The last axis of a robot wrist is driven by a motor set beside it, so that a tube can pass through the middle. This wheel takes the motor's pinion and turns a hollow gear sleeve.

Heights are from the sleeve's top face:
- Sleeve: a spigot of 76.94 mm, 4 mm high, and eight M4 threads on a 94 mm circle.
- Pinion: 26 teeth, module 1.5, 20°, 105 mm off the axis, with teeth from −0.5 to 17.5 mm.
- A bearing, 80 x 100 x 10 mm, supports the wheel's upper end. Its housing bore starts at 20 mm and ends at 31.2 mm.
- A 70 mm tube passes through with its own slow turning.
- The room is 184 mm across up to 20 mm, and oil-filled.
- Pinion torque 11 Nm, 35 peak; wheel speed to 850 rpm.
- 600 needed yearly.

At module 1.5 a centre distance of 105 mm makes 140 teeth in all, so the wheel has 114 and a tip diameter of 174 mm. That clears the room by 5 mm all round.

The peak tooth force is 35 Nm / 19.5 mm = 1.8 kN. The teeth are 15 mm wide and lie within the pinion's. For constant reversing I choose 16MnCr5, hobbed, case-hardened and ground, with the teeth thinned by 0.08 mm for backlash.

The underside has a 77 mm recess, 5 mm deep, which centres on the spigot. Eight 4.5 mm holes take M4 screws; at about 6 kN each and a friction of 0.15 they hold 340 Nm, against 153 Nm at peak.

Above the teeth an 85 mm shoulder ends at 21 mm and carries the bearing. The journal, 80.02 mm for a press fit, ends at 31 mm, 0.2 mm short of the housing's floor. The 72 mm bore clears the tube by 1 mm.

The part in CadQuery (millimetres):

```python
"""Flange gear."""

import math
import cadquery as cq


def polar(r, angle):
    return r * math.cos(math.radians(angle)), r * math.sin(math.radians(angle))


CLEAR = {3: 3.4, 4: 4.5, 5: 5.5, 6: 6.6, 8: 9, 10: 11, 12: 13.5, 16: 17.5, 24: 26}

EDGE = 0.5  # chamfer on turned shoulders and on the rims of plates

BACKLASH = 0.08
FLANGE_GEAR_W = 15


def tooth_gaps(module, teeth, width):
    """What the hob takes from a gear blank: 20 degree involutes, a tooth centred on +x."""
    pitch, pressure = module * teeth / 2, math.radians(20)
    base, root, tip = pitch * math.cos(pressure), pitch - 1.25 * module, pitch + 1.1 * module

    def half(r):
        roll = math.acos(min(base / r, 1))
        return math.degrees((math.pi * module / 2 - BACKLASH) / (2 * pitch) + math.tan(pressure) - pressure - math.tan(roll) + roll)

    outline = cq.Workplane("XY").circle(tip + module).moveTo(*polar(root, -half(root)))
    for k in range(teeth):
        angle = 360 * k / teeth
        outline = (
            outline
            .threePointArc(polar(pitch, angle - half(pitch)), polar(tip, angle - half(tip)))
            .lineTo(*polar(tip, angle + half(tip)))
            .threePointArc(polar(pitch, angle + half(pitch)), polar(root, angle + half(root)))
        )
        if k < teeth - 1:
            outline = outline.lineTo(*polar(root, 360 * (k + 1) / teeth - half(root)))
    return outline.close().extrude(width)


outside = [
    (174 / 2 - EDGE, 0),
    (174 / 2, EDGE),
    (174 / 2, FLANGE_GEAR_W - EDGE),
    (174 / 2 - EDGE, FLANGE_GEAR_W),
    (85 / 2, FLANGE_GEAR_W),
    (85 / 2, 21 - EDGE),
    (85 / 2 - EDGE, 21),
    (80.02 / 2, 21),
    (80.02 / 2, 31 - 1),
    (80.02 / 2 - 1, 31),
]
inside = [
    (77 / 2 + EDGE, 0),
    (77 / 2, EDGE),
    (77 / 2, 5),
    (72 / 2 + EDGE, 5),
    (72 / 2, 5 + EDGE),
    (72 / 2, 31 - EDGE),
    (72 / 2 + EDGE, 31),
]

gear = (
    cq.Workplane("XZ")
    .polyline(outside + inside[::-1])
    .close()
    .revolve(360, (0, 0), (0, 1))
    .cut(tooth_gaps(1.5, 114, FLANGE_GEAR_W))
)

holes = (
    cq.Workplane("XY")
    .polarArray(94 / 2, 0, 360, 8)
    .circle(CLEAR[4] / 2)
    .extrude(FLANGE_GEAR_W)
)

result = gear.cut(holes)
```
